We need one housing that carries a 6210 ball bearing (50 x 90 x 20) at seven places in a loom's side frames, 2,800 a year. Measure from the frame's machined inner face. The frame has a 110 H7 bore through a 24 wall, with a 20° lead-in 2.5 long, and takes four M10 bolts at ±46 by ±46. The bearing lies from 3 in front of that face to 17 behind it. At five of the places splashed oil lies behind the wall, and the tapped holes run through into it; in front is cloth, so nothing may leak along the shaft or round the housing. A 50 x 72 x 8 shaft seal is in stock. At two places the shaft is pressed in from the oil side with the bearing already in place, and the bearing's inner ring must be backed while this happens. Radial load is about 9 kN at one slow shaft and 5.5 kN, reversing at every pick, at the rocking one.

The housing has to locate, seal and still let a fitter reach the bearing from the front. I sand-cast it in grey iron and turn spigot, face and both seats in one chucking, so they run true to each other.

The flange is 130 square and 14 thick. The spigot fills the 24 wall and carries a groove for a 3 O-ring, which seals the frame's bore. About 10 of iron remains round the 90 seat, and 7.6 under the groove.

The seal's 72 seat is open to the front. Before the seal goes in, a sleeve passes through it and backs the inner ring. The bearing's outer ring meets a shoulder 4 high, on the side toward which those two shafts are pressed. A 90 circlip holds it on the oil side. Four 11 holes take the M10 bolts. Where oil lies behind the wall it can creep along their threads, outside the O-ring, so there the bolts are set with anaerobic thread sealant.

The model, in FreeCAD:

```python
"""Bearing holder. The seal's seat is open to the front (-x), so that a sleeve can back the bearing's inner ring before the seal goes in."""

import math
import FreeCAD as App
import Part
from FreeCAD import Vector

SIDES = (-1, 1)
BATH_WALL = 24
SLIP = 0.02
DRAFT, STOCK = 1.5, 3  # degrees on cast walls, and what a casting has to spare on faces that are machined
HOLDER_SPIGOT = 110
HOLDER_T = 14
HOLDER_BOLTS = (46, 46)
HOLDER_BEARING = -3
HOLDER_SHOULDER = 17
SPIGOT_RING = 7


def four(half, centre=(0, 0)):
    return [(centre[0] + a * half[0], centre[1] + b * half[1]) for a in SIDES for b in SIDES]


CLIP_GROOVES = {20: 1.3, 25: 1.3, 30: 1.6, 40: 1.85, 90: 3.15}
CLEAR = {3: 3.2, 4: 4.5, 5: 5.5, 6: 6.6, 8: 9, 10: 11, 12: 13.5, 16: 17.5}


def window(x, width, radius):
    """A square wire with rounded corners, across the x axis."""
    flat = width / 2
    straight = flat - radius
    middle = straight + radius * math.sqrt(0.5)
    edges = []
    for u, v in ((1, 0), (0, 1), (-1, 0), (0, -1)):
        def at(out, along):
            return Vector(x, out * u - along * v, out * v + along * u)

        edges.append(Part.LineSegment(at(flat, -straight), at(flat, straight)).toShape())
        edges.append(Part.Arc(at(flat, straight), at(middle, middle), at(straight, flat)).toShape())
    return Part.Wire(edges)


def drafted(x, width, radius):
    """The section at x of a cast flange that is full size at STOCK and narrows toward -x."""
    inset = (STOCK - x) * math.tan(math.radians(DRAFT))
    return window(x, width - 2 * inset, radius - inset)


def bore(diameter, start, end, centre=(0, 0)):
    return Part.makeCylinder(diameter / 2, end - start, Vector(start, *centre), Vector(1, 0, 0))


def turned(profile):
    """Revolves a profile of (place along the axis, radius)."""
    points = [Vector(x, r, 0) for x, r in profile]
    face = Part.Face(Part.makePolygon(points + points[:1]))
    return face.revolve(Vector(0, 0, 0), Vector(1, 0, 0), 360)


def sealed_spigot(diameter, length):
    """A spigot from x = 0, 0.04 smaller in diameter than its bore, with a lead-in and the groove for an O-ring of 3."""
    r = diameter / 2 - SLIP
    groove = [(SPIGOT_RING - 2, r), (SPIGOT_RING - 2, r - 2.4), (SPIGOT_RING + 2, r - 2.4), (SPIGOT_RING + 2, r)]
    return turned([(0, 0), (0, r), *groove, (length - 1.5, r), (length, r - 1), (length, 0)])


steps = [(-HOLDER_T, 36.5), (1 - HOLDER_T, 36), (HOLDER_BEARING - 1, 36), (HOLDER_BEARING - 1, 41), (HOLDER_BEARING, 41), (HOLDER_BEARING, 45), (BATH_WALL - 1, 45), (BATH_WALL, 46)]

flange = Part.makeLoft([drafted(-HOLDER_T, 130, 15), drafted(0, 130, 15)], True, True)
part = flange.fuse(sealed_spigot(HOLDER_SPIGOT, BATH_WALL)).removeSplitter()
part = part.cut(turned([(-HOLDER_T, 0), *steps, (BATH_WALL, 0)]))  # seal seat, housing seat 6210
part = part.cut(bore(93.5, HOLDER_SHOULDER, HOLDER_SHOULDER + CLIP_GROOVES[90]))  # DIN 472 groove
part = part.cut([bore(CLEAR[10], -HOLDER_T, 0, centre) for centre in four(HOLDER_BOLTS)])

result = part.removeSplitter()
Part.show(result)
```
